On top of a cleaning robot sits a long push button in a recess. It needs a frame that finishes the edge between button and top panel and keeps the button from falling out.

All outlines are straight-sided with round ends and share one centre. Heights count from the recess's floor. The recess is 54.4 × 19.4 mm at its mouth, narrows by 1° per side and is 3.4 mm deep. The top panel above has an opening of the same size, and its surface is at 5.4 mm. The button has a flange, 51 × 16 mm, between 0.9 and 2.4 mm, and above it a body of 49.4 × 14.4 mm.

The button travels 0.4 mm down and may rise 0.3 mm, no more. It must never bind. The panel is lifted off regularly and has to pass over the frame freely. The frame is seen and touched daily.

Build rate: 50,000 robots a year.

Everything happens within a ring about 2 mm wide, so this is a small, precise moulding. ABS gives a good visible surface and can be bonded into the recess, which avoids screws that there is no room for.

The outside measures 54 × 19 mm and leans inward by 1° toward the top. That leaves 0.14 mm all round at the foot and about twice as much where the panel slides over. The top ends at 5.4 mm, level with the panel.

Inside, the lower part opens to 51.6 × 16.6 mm at the foot, narrows upward by 1° per side and clears the button's flange by at least 0.25 mm per side. At 2.7 mm it steps in to 50 × 15 mm. This 0.75 mm ledge catches the flange after exactly 0.3 mm of rise, and still leaves 0.3 mm round the button's body.

The button is laid in first and the frame bonded over it. The lower opening widens away from the ledge and the upper one is straight, so two plain mould halves form it.

The part in CadQuery (millimetres):

```python
"""Button surround. The recess's floor lies at z = 72.6, and the outlines' centre at x = 0, y = -114."""

import cadquery as cq

DRAFT = 1
COVER_Z = 74
TOP_Z = 78
BUTTON = (0, -114)
BUTTON_L = 54
BUTTON_W = 19
KEY_PLAY = 0.3


def button_outline(z, grow=0):
    return cq.Workplane("XY", origin=(*BUTTON, z)).slot2D(BUTTON_L + 2 * grow, BUTTON_W + 2 * grow)


surround = button_outline(COVER_Z - 1.4).extrude(TOP_Z - COVER_Z + 1.4, taper=DRAFT)
flange_pocket = button_outline(COVER_Z - 1.4, -1.2).extrude(2.4 + KEY_PLAY, taper=DRAFT)  # keeps the button's flange in
opening = button_outline(COVER_Z + 1, -2).extrude(TOP_Z - COVER_Z - 1)

result = surround.cut(flange_pocket).cut(opening)
```
